A wafer transfer arm stands on the inner shaft of its drive base, and this part joins that shaft to the arm's shoulder hub, 200 times a year. Measured from the shaft's face, the shaft has a 20 mm pilot 2 mm high, four M5 threads on a 30 mm circle and a 3 mm dowel 25 mm from the axis, straight outward from one of them; the hub's flat underside lies 6 mm up, 60 mm across, and its 4 mm floor has an 18 mm centre hole, M5 clearance holes over the shaft's threads, four M3 clearance holes midway between them and a 3 mm dowel hole 21.5 mm from the axis, opposite the shaft's dowel. The joint carries 5 N m of torque and 16 N m of tilt in clean-room air, inside a 60 mm bore.

Two round pilots on one axis and a flat face on each side make this a turned part. I take stainless 303, passivated, which needs no plating in clean-room air.

The disc is 56 mm across, 2 mm clear of the bore all round, and 6 mm thick. Below, a 20 mm recess 2.5 mm deep takes the shaft's pilot with 0.5 mm to spare. Above, a 17.97 mm spigot 3 mm high centres the hub and stays within its 4 mm floor.

Four 5.5 mm holes let the M5 screws run from the hub's floor into the shaft, so they clamp all three together. Even if only two of them, 30 mm apart, took the tilt, each would see 16 / 0.03 = 530 N. Four M3 threads between them hold hub and adapter together off the base.

One dowel hole slips over the shaft's dowel. The other is 0.02 mm under size and holds a pressed dowel for the hub. At 5 N m that dowel sees 5 / 0.0215 = 233 N, or 33 MPa in shear.

The part in build123d (millimetres):

```python
"""Drive adapter. Meets the base's inner shaft; the hub's floor is screwed flat on it."""

import math
from build123d import *

LEAD = 0.3  # lead-in chamfer
PILOT_PLAY = 0.03  # between a spigot and its seat
CLEARANCE = {2.5: 2.9, 3: 3.4, 4: 4.5, 5: 5.5}
DOWEL = 3
DOWEL_FIT = 0.02  # its hole is reamed so much under size where it is pressed, and over size where it slips
DOWEL_TIGHT, DOWEL_SLIP = DOWEL - DOWEL_FIT, DOWEL + DOWEL_FIT


def circle_of(d, count, start=0):
    """Evenly spaced places on a circle of diameter d."""
    turns = [math.radians(start + 360 * k / count) for k in range(count)]
    return [(d / 2 * math.cos(t), d / 2 * math.sin(t)) for t in turns]


ADAPTER_D, ADAPTER_H, ADAPTER_SPIGOT_D, ADAPTER_SPIGOT_H = 56, 6, 18, 3
DRIVE_PILOT_D, DRIVE_PILOT_H = 20, 2.5  # H7, for the base's inner shaft
DRIVE_CIRCLE = 30
DRIVE_BOLTS = circle_of(DRIVE_CIRCLE, 4)  # M5, into the base's inner shaft
ADAPTER_SCREWS = circle_of(DRIVE_CIRCLE, 4, 45)
DRIVE_DOWEL = circle_of(50, 1, 180)
ADAPTER_DOWEL = circle_of(43, 1)  # clocks the hub on the adapter


def section(*corners):
    """Half the section of a turned piece: corners (diameter, z), or (diameter, z, chamfer)."""
    with BuildSketch(Plane.XZ) as half:
        Polygon(*[(c[0] / 2, c[1]) for c in corners], align=None)
        for d, z, size in (c for c in corners if len(c) == 3):
            chamfer(half.vertices().sort_by_distance((d / 2, z, 0))[0], size)
    return half.sketch


def through(places, d):
    with Locations(*places):
        Hole(d / 2)


spigot, top = ADAPTER_SPIGOT_D - PILOT_PLAY, ADAPTER_H + ADAPTER_SPIGOT_H
with BuildPart() as adapter:
    revolve(section((0, DRIVE_PILOT_H), (DRIVE_PILOT_D, DRIVE_PILOT_H), (DRIVE_PILOT_D, 0, LEAD), (ADAPTER_D, 0, LEAD), (ADAPTER_D, ADAPTER_H, LEAD),
                    (spigot, ADAPTER_H), (spigot, top, LEAD), (0, top)), axis=Axis.Z)
    through(DRIVE_BOLTS, CLEARANCE[5])
    through(ADAPTER_SCREWS, 3)
    through(DRIVE_DOWEL, DOWEL_SLIP)
    through(ADAPTER_DOWEL, DOWEL_TIGHT)

result = adapter.part
```
